Each of the two pistons in an air cylinder runs in a hard-anodised bore of 10.005 to 10.027 mm, takes 55 N of thrust at 0.7 MPa, and steadies the rear end of its rod against 9 N of side load. Its front face meets a 0.8 mm washer and the rod, whose 4.24 mm pilot reaches 2.2 mm into the piston and whose M4 stud reaches 9.2 mm; the washer also traps a ring magnet of 9.5 x 6 x 3 mm. It needs a 10 x 7 x 1.6 mm seal, and when retracted its rear face stands level with the axis of a 2 mm air passage that enters through the bore's wall. 20,000 a year.

I turn it from 6061-T6 bar, 14.2 mm long. The 9.9 mm lands leave 0.10 to 0.15 mm of play. They give about 64 mm² of bearing area, so 9 N is only 0.14 MPa.

The rear 2 mm is reduced to 8 mm diameter. Without that step the piston would cover half the air passage when retracted and choke the start.

The seal's groove is 7 mm in diameter and 2 mm wide, so the 1.6 mm seal floats. In front, a 5.9 mm spigot carries the magnet and stands 0.1 mm taller than it. The washer therefore clamps on aluminium and doesn't crush a brittle magnet.

A 4.25 mm H7 bore centres the rod's pilot, and the M4 thread below it is blind, so no air leaks through. A 2 mm wide slot across the rear face holds the piston while the rod is screwed in.

The model, in CadQuery:

```python
"""Piston."""

import math
import cadquery as cq

BORE = 10
LEAD_IN = 0.3
EDGE_BREAK = 0.2
TAP_DRILL = {3: 2.5, 4: 3.3, 5: 4.2}
DRILL_POINT = 140
PILOT_D = 4.25  # centres the piston
STUD_M = 4  # screwed into the piston with thread lock
PISTON_L = 14.2
PISTON_PLAY = 0.1
PISTON_TAIL_D = 8
PISTON_TAIL_L = 2
PISTON_LAND = 2.5
PISTON_GROOVE_D = 7
PISTON_GROOVE_W = 2
PISTON_THREAD = 10.5
PISTON_DRILL = 11.6
PISTON_PILOT = 3.5  # depth; takes the pilot and the run-out of the stud's thread
SPIGOT_CHAMFER = 0.1  # leaves the washer a wide seat
PISTON_SLOT_W = 2
PISTON_SLOT_DEPTH = 1
MAGNET_ID = 6
MAGNET_T = 3
MAGNET_PLAY = 0.1
SPIGOT_Z = PISTON_L - MAGNET_T - MAGNET_PLAY


def drill_point(d):
    return d / 2 / math.tan(math.radians(DRILL_POINT / 2))


d, groove = BORE - PISTON_PLAY, PISTON_TAIL_L + PISTON_LAND
spigot = MAGNET_ID - MAGNET_PLAY
core = TAP_DRILL[STUD_M]

tail = cq.Workplane("XY").circle(PISTON_TAIL_D / 2).extrude(PISTON_TAIL_L).faces("<Z").edges().chamfer(LEAD_IN)
body = (
    cq.Workplane("XY", origin=(0, 0, PISTON_TAIL_L))
    .circle(d / 2)
    .extrude(SPIGOT_Z - PISTON_TAIL_L)
    .edges("%CIRCLE")
    .chamfer(LEAD_IN)
)
nose = (
    cq.Workplane("XY", origin=(0, 0, SPIGOT_Z))
    .circle(spigot / 2)
    .extrude(PISTON_L - SPIGOT_Z)
    .faces(">Z")
    .edges()
    .chamfer(SPIGOT_CHAMFER)
)
ring = (
    cq.Workplane("XY", origin=(0, 0, groove))
    .circle(BORE / 2)
    .circle(PISTON_GROOVE_D / 2)
    .extrude(PISTON_GROOVE_W)
)

# The blind tapped hole with its pilot, from the top down
hole = (
    cq.Workplane("XZ", origin=(0, 0, PISTON_L))
    .polyline([
        (0, 0),
        (PILOT_D / 2 + EDGE_BREAK, 0),
        (PILOT_D / 2, -EDGE_BREAK),
        (PILOT_D / 2, -PISTON_PILOT),
        (STUD_M / 2, -PISTON_PILOT),
        (STUD_M / 2, -PISTON_THREAD),
        (core / 2, -PISTON_THREAD),
        (core / 2, -PISTON_DRILL),
        (0, -PISTON_DRILL - drill_point(core)),
    ])
    .close()
    .revolve(360, (0, 0, 0), (0, 1, 0))
)
slot = cq.Workplane("XY").box(BORE, PISTON_SLOT_W, PISTON_SLOT_DEPTH, centered=(True, True, False))  # screwdriver slot

result = tail.union(body).union(nose).cut(ring).cut(hole).cut(slot)
```
